Pressing the side of a toy's tail should work a small switch inside, and this is the part that the child touches. From the middle of the tail outward, the switch body ends at 4.3 mm and its 3.5 mm plunger at 6.8; the tail wall, with a 6.4 mm hole, has its inner face at about 19.5 and a round flat seat, 23 mm across, at 23. The switch needs 1.6 N and moves 0.25 mm. The tail is closed from two halves that part through the middle of the hole, the part must never come off in a child's hand, and 100,000 are wanted a year.

The button has to join a wide head outside to a plunger 17 mm further in, and be trapped on the way. One ABS moulding does it: a domed head of 21 mm, a 6 mm stem and an 8 mm flange.

The flange sits at 18.6 mm, behind the wall. It cannot pass the 6.4 mm hole, but the two tail halves close round the stem. The mould is split along the axis to free it.

The head stands 0.9 mm above its seat, enough for the 0.25 mm stroke. The stem ends 0.5 mm short of the switch body and grips the last 2 mm of the plunger with a 3.45 mm bore, so the button does not rattle. A narrower bore runs on up the stem and keeps its wall thin. A hard push therefore ends in the switch and not on the seat, which has to be tested.

The part in CadQuery (millimetres):

```python
"""Tail button 1. Its axis is z, which points out of the tail; z = 0 is the underside of the head, 23.9 from the middle of the tail."""

import math
import cadquery as cq

TIGHT = 0.05


def tan(angle):
    return math.tan(math.radians(angle))


TACT_H = 3.5
PLUNGER_D = 3.5
PLUNGER_OUT = 2.5
TAIL_BUTTONS = [(-52, 21, 23), (-29.5, 17, 18.1), (-27.5, 17, 15.8)]  # place, diameter, seat
BUTTON_STEM = 6
BUTTON_GAP = 0.9
BUTTON_GRIP = 2
BUTTON_FLANGES = (18.6, 14.8, 12.5)  # from the middle: they lie behind the wall, so that no button comes off


def button_reach(k):
    return TAIL_BUTTONS[k][2] + BUTTON_GAP - 0.8 - TACT_H - PLUNGER_OUT + BUTTON_GRIP


def button_bore(k):
    """Outline of half the bore, from its top on the axis to its mouth."""
    reach = button_reach(k)
    floor = BUTTON_GRIP - reach
    plunger_r = (PLUNGER_D - TIGHT) / 2
    return [(0, 0), (2.6 / 2 + floor * tan(0.6), 0), (2.6 / 2, floor), (plunger_r, floor), (plunger_r, -reach)]


k = 0

_, d, out = TAIL_BUTTONS[k]
r, flange, reach, top = BUTTON_STEM / 2, BUTTON_FLANGES[k] - out - BUTTON_GAP, button_reach(k), 2.4 if k == 0 else 1.9

result = (
    cq.Workplane("XZ")
    .polyline(
        [(0, top)]
        + button_bore(k)
        + [
            (r, -reach),
            (r, flange - 1.3),
            (r + 1, flange - 1.2),
            (r + 1, flange),
            (r, flange + 0.05),
            (r, 0),
            (d / 2, 0.12),
            (d / 2, 1.1),
        ]
    )
    .threePointArc((d / 4, 0.32 + 0.7 * top), (0, top))
    .close()
    .revolve(360, (0, 0), (0, 1))
)
```
